While an actuator's tool plate is off, nothing else keeps its piston from turning with the ball screw, which can twist it with about 0.1 N m. The stop goes on the piston's last 9 mm, measured from its rear face: a 21 mm seat 7 mm long, its rear edge chamfered by 0.5 mm, then a 20.1 mm groove 2 mm long, with two flats 19.8 mm apart along both. Around it is an anodised 24 mm bore with four grooves on the diagonals, 9 mm wide and 26 mm across their floors, in which it slides with grease at up to 500 mm/s; the piston itself is 23.4 mm across and should not rub. Yearly need: 5,000.

Sliding in an anodised bore calls for a plastic that runs quietly with grease, and snapping onto a finished piston calls for one that springs. Acetal does both, and moulding gives the lugs at no extra cost.

It is a split ring, 9 mm long, with a 1.5 mm slit. A 20.3 mm rim at its front springs over the 21 mm seat and drops into the groove. Flats 19.9 mm apart carry the torque.

Four lugs, 8.7 mm wide and 25.6 mm across, run in the grooves with 0.15 mm at each flank. At 12.4 mm radius, 0.1 N m is 8 N over all four. The ring's round part is 23.8 mm, larger than the piston, so plastic meets the bore first.

The gate lies on a flat 0.5 mm deep on one lug's crest, so its vestige cannot rub. The outside has 0.5° of draft.

The model, in build123d:

```python
"""Rotation stop. A split ring: it springs over the piston's tail, and its four lugs run in the body's grooves.

z = 0 is the ring's front face, 9 mm ahead of the piston's rear face; +z points to the rear.
"""

import math
from build123d import *

BORE_D, KEY_D, KEY_W = 24, 26, 9
PISTON_D = 23.4
STOP_L, STOP_SEAT_D, STOP_FLATS, BEAD_D, BEAD_L = 9, 21, 19.8, 20.1, 2
RING_PLAY, RING_SLIT = 0.2, 1.5
LUG_D, LUG_ANGLE = KEY_D - 0.4, 45
GATE_FLAT = 0.5  # sinks the gate's vestige below a ring's sliding face
MOULD_DRAFT = 0.5


def walls(piece):
    """The faces that run along z."""
    return [face for face in piece.faces() if abs(face.normal_at().Z) < 1e-6]


def keyed_round(d, key_d, key_w):
    """A round with four keys on its diagonals."""
    with BuildSketch() as outline:
        for angle in (LUG_ANGLE, -LUG_ANGLE):
            Rectangle(key_d + 1, key_w, rotation=angle)
        Circle(key_d / 2, mode=Mode.INTERSECT)
        Circle(d / 2)
        fillet([v for v in outline.vertices() if math.hypot(v.X, v.Y) > key_d / 2 - 0.01], 0.4)
    return outline.sketch


with BuildPart() as stop:
    with BuildSketch():
        add(keyed_round(BORE_D - 0.2, LUG_D, KEY_W - 0.3))
        # A flat for the gate on one lug's crest, clear of its flanks
        with PolarLocations(LUG_D / 2, 1, start_angle=-LUG_ANGLE):
            Rectangle(2 * GATE_FLAT, KEY_W, mode=Mode.SUBTRACT)
    extrude(amount=STOP_L)
    draft(walls(stop), Plane.XY, MOULD_DRAFT)
    with BuildSketch(Plane.XY.offset(BEAD_L - RING_PLAY)):
        Circle((STOP_SEAT_D + RING_PLAY) / 2)
        Rectangle(STOP_FLATS + RING_PLAY / 2, PISTON_D, mode=Mode.INTERSECT)
    extrude(amount=STOP_L, taper=-MOULD_DRAFT, mode=Mode.SUBTRACT)
    with BuildSketch():
        Circle((BEAD_D + RING_PLAY) / 2)
        Rectangle(STOP_FLATS + RING_PLAY / 2, PISTON_D, mode=Mode.INTERSECT)
        Rectangle(RING_SLIT, KEY_D, align=(Align.CENTER, Align.MIN))
    extrude(amount=STOP_L, mode=Mode.SUBTRACT)

result = stop.part
```
